The drive wheel of a parking tower turns on two roller bearings on a fixed axle. At the axle's free end something must hold the bearings' inner rings, and keep a fixed track plate clear of the turning hub.

The inner rings have a bore of 150 mm and are 187 mm across; everything outside them turns. The axle ends 1.5 mm inside the rings' face. It has six M20 threads on a circle of 100 mm. The same screws pass through the track plate, which is 25 mm thick and lies 15 mm beyond the rings' face.

Each screw is tightened to about 60 kN, so that friction carries the track's load into the axle. It works outdoors, behind the track plate. Sixty are needed each year.

A plain disc does both jobs. Its thickness is the distance asked for, 15 mm, so the track plate sits tight on it while the hub turns free.

The diameter is 175 mm. That laps the inner ring by 12.5 mm all round, and stays 6 mm inside the ring's edge, away from anything that turns. Six screws at 60 kN press on this lap with about 56 MPa. Since the axle ends 1.5 mm short, the force goes into the rings and not into the axle's end.

The holes are 22 mm on the 100 mm circle. There is no centre hole, and the disc covers the axle's end.

It is laser-cut from 15 mm S355 plate. Both faces must be flat, so burrs come off. Only the rim is painted, and the faces stay bare, as does the track plate where it sits on the disc and under the screws' heads. At 60 kN the screws stretch by only about 0.05 mm, and paint between the clamped faces would creep and let them go slack.

The model, in build123d:

```python
"""Axle cap. Clamps the bearings' inner rings on the axle, and spaces the fixed track plate from the hub."""

import math
from build123d import *

def sin(degrees):
    return math.sin(math.radians(degrees))


def cos(degrees):
    return math.cos(math.radians(degrees))


def polar(radius, degrees, centre=(0, 0)):
    return centre[0] + radius * cos(degrees), centre[1] + radius * sin(degrees)


def bolt_circle(diameter, count, first=0):
    return [polar(diameter / 2, first + 360 * k / count) for k in range(count)]


CHAIN_Y = 2780
CLEARANCE = {5: 5.5, 6: 6.6, 8: 9, 10: 11, 12: 13.5, 14: 15.5, 16: 17.5, 20: 22, 24: 26}  # ISO 273 medium
TRACK_MOUTH = 30
HUB_Y = 2765
AXLE_NECK_D = 175
AXLE_CAP_T, AXLE_CAP_SPOTS = HUB_Y - CHAIN_Y + TRACK_MOUTH, bolt_circle(100, 6)


def plate(w, h, r, holes=()):
    """A rectangle with round corners, or a disc if h is None, with holes (spots, diameter)."""
    with BuildSketch() as s:
        if h is None:
            Circle(w / 2)
        elif r:
            RectangleRounded(w, h, r)
        else:
            Rectangle(w, h)
        for spots, d in holes:
            with Locations(*spots):
                Circle(d / 2, mode=Mode.SUBTRACT)
    return s.sketch


def disc(d, bore=0, holes=()):
    return plate(d, None, 0, [*holes, *([([(0, 0)], bore)] if bore else [])])


with BuildPart() as p:
    extrude(disc(AXLE_NECK_D, holes=[(AXLE_CAP_SPOTS, CLEARANCE[20])]), AXLE_CAP_T)

result = p.part
```
